Closing the terminal box of a hosed-down valve to IP65, this cover also shows which of two lamps is lit. The box's rim is 94 mm long and 49 wide in the middle, with 30 mm waists near x ±27 that leave the mounting bolts free and an opening 24 mm wide there; M3 screws enter it at (±43.3, ±16.3), and a 3 mm foam gasket on the rim should work at 2 mm. On top go a nameplate of 40 x 24 x 0.5 mm and, beneath it at (±12, 0), two clear windows with 9 mm flanges, 1 mm thick, and 4.4 mm stems that reach down to the lamps; there is 10 mm of height above the rim, and 20,000 covers are needed a year.

Foam pushes up along the whole rim, but the screws sit only at the corners, 86.6 mm apart. A flat 3 mm plate could bow there and let water in. Two ribs, 7 mm deep and 74 long, run lengthwise under it. At the waist they raise the second moment of area from 68 to about 610 mm⁴. They stand at y ±9.7, so they drop into the 24 mm opening.

Glass-filled nylon suits a cover with ribs, recesses and pads, as one moulding gives them all. The outline follows the box's rim, waists included, so the bolts stay free.

A 2 mm pad at each screw stops the foam at two thirds of its thickness, whatever the torque. The nameplate lies in a recess 0.5 mm deep. Below it each window has a seat 9.4 mm wide and 1 mm deep round a 5 mm hole, with 1.5 mm of nylon left to carry the flange. Everything repeats after half a turn, so the lid fits either way round.

The part in build123d (millimetres):

```python
"""Lid."""

from build123d import *

DRAFT = 1
BOX = [(15.5, 24.5), (23.5, 15), (30.5, 15), (33, 20), (47, 20)]  # a quarter of its outline, waisted to clear the bolts
BOX_R = 2
LAMPS = [(-12, 0), (12, 0)]
LID_T, LID_SCREW_X, LID_SCREW_Y, LID_PAD_D = 3, 43.3, 16.3, 5.6
LID_GAP = 2
RIB_L = 74
RIB_W = 1.8
RIB_H = 7
RIB_Y = 9.7
PLATE_L, PLATE_W, PLATE_T, LAMP_D, WINDOW_D, WINDOW_T = 40, 24, 0.5, 5, 9, 1


def four(x, y):
    return [(x, y), (-x, y), (-x, -y), (x, -y)]


LID_SCREWS = four(LID_SCREW_X, LID_SCREW_Y)


def outline(quarter, radius, inset=0):
    """A rounded outline from its first quarter."""
    half = [(x, y) for x, y in quarter[::-1]] + [(-x, y) for x, y in quarter]
    with BuildSketch() as sketch:
        Polygon(*half, *[(-x, -y) for x, y in half], align=None)
        fillet(sketch.vertices(), radius)
        if inset:
            offset(amount=-inset)
    return sketch.sketch


with BuildPart() as lid:
    add(outline(BOX, BOX_R))
    extrude(amount=LID_T, taper=DRAFT)
    with BuildSketch():  # pads that limit the gasket's squeeze
        with Locations(*LID_SCREWS):
            Circle(LID_PAD_D / 2)
    extrude(amount=-LID_GAP)
    with BuildSketch():  # ribs that keep it flat on the gasket
        with Locations((0, -RIB_Y), (0, RIB_Y)):
            SlotOverall(RIB_L, RIB_W)
    extrude(amount=-RIB_H, taper=DRAFT)
    with Locations(*LID_SCREWS):
        Hole(3.4 / 2)
    with BuildSketch(Plane.XY.offset(LID_T)):  # recess for the nameplate
        RectangleRounded(PLATE_L + 0.4, PLATE_W + 0.4, BOX_R)
    extrude(amount=-PLATE_T, mode=Mode.SUBTRACT)
    with Locations(*[(x, y, LID_T - PLATE_T) for x, y in LAMPS]):
        CounterBoreHole(LAMP_D / 2, WINDOW_D / 2 + 0.2, WINDOW_T)

result = lid.part
```
